As a cassette lift goes down, this roller runs along a track in the station and swings the loading cradle shut. It turns on a shoulder screw, 5 mm across and 6 long, with a head 9 across and 4 high, screwed into a bracket; a 1 mm washer lies against the bracket. The track is 12 mm wide and starts level with the bracket's face. From the screw's axis, the bracket's own screw heads reach 19.7 mm towards the track, and the cassette's resting plane lies 24 mm the other way. The roller may have to take the whole closing force, about 100 N, for a few seconds at each loading. It mustn't mark the track or need oil, and it works in clean air. We need 300 a year.

The radius must lie between 19.7 mm, or the bracket's screws, which pass beside the track, would stand out past the roller and could hit whatever carries the track, and 24 mm, where the roller would reach the cassette. I take 23.5 mm, a 47 mm roller: 3.8 mm past the screws and 0.5 mm inside the cassette's plane.

Acetal runs dry on the steel shoulder and is softer than a metal track. The roller is turned from rod, with no separate bearing. Its web is 4.7 mm thick on a 5.1 mm bore, so 100 N gives 100 / (5 × 4.7) = 4.3 MPa on average, most at the outer end.

Web and washer take 5.7 of the shoulder's 6 mm, leaving 0.3 mm of end play. The tread is wider, 9.5 mm, and fits the 12 mm track. An 11.5 mm recess in the outer side takes the screw's head, which ends 0.5 mm below the roller's face. Both rims are rounded at 3.5 mm, so they ride over a track's edge.

The model, in FreeCAD:

```python
"""Narrow roller."""

import FreeCAD as App
import Part
from FreeCAD import Vector

SHOULDER = {5: (4, 5, 9, 4), 6: (5, 9.5, 10, 4.5)}  # shoulder screws: thread, its length, head diameter, head height
WASHER = {3: (3.2, 7, 0.5), 4: (4.3, 9, 0.8), 5: (5.3, 10, 1)}  # ISO 7089: bore, diameter, thickness
ROLLER_PLAY = 0.3
NARROW_D = 47
NARROW_W = 9.5
NARROW_R = 3.5
NARROW_AXLE = (5, 6)


def turned(diameter, start, end):
    """A step of a turned piece, along z."""
    return Part.makeCylinder(diameter / 2, end - start, Vector(0, 0, start))


axle, length = NARROW_AXLE
wheel = turned(NARROW_D, 0, NARROW_W)
wheel = wheel.makeFillet(NARROW_R, [e for e in wheel.Edges if isinstance(e.Curve, Part.Circle)])
wheel = wheel.cut(turned(axle + 0.1, 0, NARROW_W))
wheel = wheel.cut(turned(SHOULDER[axle][2] + 2.5, length - WASHER[axle][2] - ROLLER_PLAY, NARROW_W))

result = wheel
Part.show(result)
```
